A tension spring holds the rods of our picker on their ball joints. Design the link from the spring to one rod end.

The rod end is about 20 mm thick, with a pin across it. On the pin, 14.6 mm to each side of the middle, turns a plastic roller. Its round groove is 3 mm wide and has a floor 7.5 mm across. On the line square to the pin, the spring's hook, of 2.5 mm wire, has its wire's centre 28.5 mm from the pin's axis.

The link must straddle the rod end and swing on the rollers as the rods tilt. It carries 108 N all the time, and 192 N while someone lifts a joint off. An operator should be able to unhook it by hand. It is washed daily. We need 6000 a year.

Two rollers and one spring hook suggest a vee of wire: cheap, open to water and easy to unhook. It is bent in one run from 2.5 mm spring-hard 304, which fits the 3 mm grooves.

The vee's point has a bend radius of 4 mm and lies 31 mm from the pin's axis, one wire thickness past the centre of the spring's hook. The legs spread at 28° each, then run straight at 14.6 mm from the middle, about 3 mm clear of the rod end.

Each leg ends in a hook of 5 mm centreline radius, which rests on the groove's floor. It wraps 200°, so it cannot slip off under load. A tail bent outward leads it over the roller. The vee's point is bent most. At 192 N each leg takes 96 N, 14.6 mm to the side: 1402 / 1.53 = 916 MPa if the wire were straight. So tight a bend raises this about 1.3 times on its inside, to about 1190 MPa at most. That is high, but it lasts only while a joint is lifted off, and spring-hard wire has a strength of about 1600 MPa.

The model, in CadQuery:

```python
"""Yoke. A wire vee whose two hooks lie round the x axis; its apex points to -y."""

import math
import cadquery as cq

BALL_Y = 60
ROLLER_X = 14.6
WIRE_D, HOOK_R, HOOK_WRAP, TAIL_R, TAIL_BEND, TAIL_L, YOKE_SPREAD, YOKE_R = 2.5, 5, 200, 4, 70, 5, 28, 4
SPRING_WIRE, SPRING_FITTED = 2.5, 63
YOKE_APEX = BALL_Y - SPRING_FITTED / 2 + (SPRING_WIRE + WIRE_D) / 2  # from the pin
YOKE_REACH = math.sqrt(YOKE_APEX ** 2 - HOOK_R ** 2)


def yoke_legs():
    """Length of the slanted part of a leg, and of the straight part before the hook."""
    spread = math.radians(YOKE_SPREAD)
    slant = (ROLLER_X - YOKE_R) / math.sin(spread)
    return slant, YOKE_REACH - YOKE_R - slant * math.cos(spread)


def polar(centre, radius, angle):
    """Point at an angle in degrees on a circle."""
    a = math.radians(angle)
    return centre[0] + radius * math.cos(a), centre[1] + radius * math.sin(a)


slant, straight = yoke_legs()
apex = (0, YOKE_R - YOKE_REACH)
vee = (
    cq.Workplane("XY", origin=(0, 0, HOOK_R))
    .moveTo(0, -YOKE_REACH)
    .threePointArc(polar(apex, YOKE_R, -(90 + YOKE_SPREAD) / 2), polar(apex, YOKE_R, -YOKE_SPREAD))
    .polarLine(slant, 90 - YOKE_SPREAD)
    .threePointArc(
        polar((ROLLER_X - YOKE_R, -straight), YOKE_R, -YOKE_SPREAD / 2),
        (ROLLER_X, -straight),
    )
    .lineTo(ROLLER_X, 0)
    .wire()
)

wrap_end = 90 - HOOK_WRAP
tail = polar((0, 0), HOOK_R + TAIL_R, wrap_end)
tail_start = wrap_end + 180
eye = (
    cq.Workplane("YZ", origin=(ROLLER_X, 0, 0))
    .moveTo(0, HOOK_R)
    .threePointArc(polar((0, 0), HOOK_R, 90 - HOOK_WRAP / 2), polar((0, 0), HOOK_R, wrap_end))
    .threePointArc(
        polar(tail, TAIL_R, tail_start + TAIL_BEND / 2),
        polar(tail, TAIL_R, tail_start + TAIL_BEND),
    )
    .polarLine(TAIL_L, tail_start + TAIL_BEND + 90)
    .wire()
)
path = cq.Wire.assembleEdges([*vee.val().Edges(), *eye.val().Edges()])

yoke = (
    cq.Workplane("YZ", origin=(0, -YOKE_REACH, HOOK_R))
    .circle(WIRE_D / 2)
    .sweep(path)
    .mirror("YZ", union=True)
)

result = yoke
```
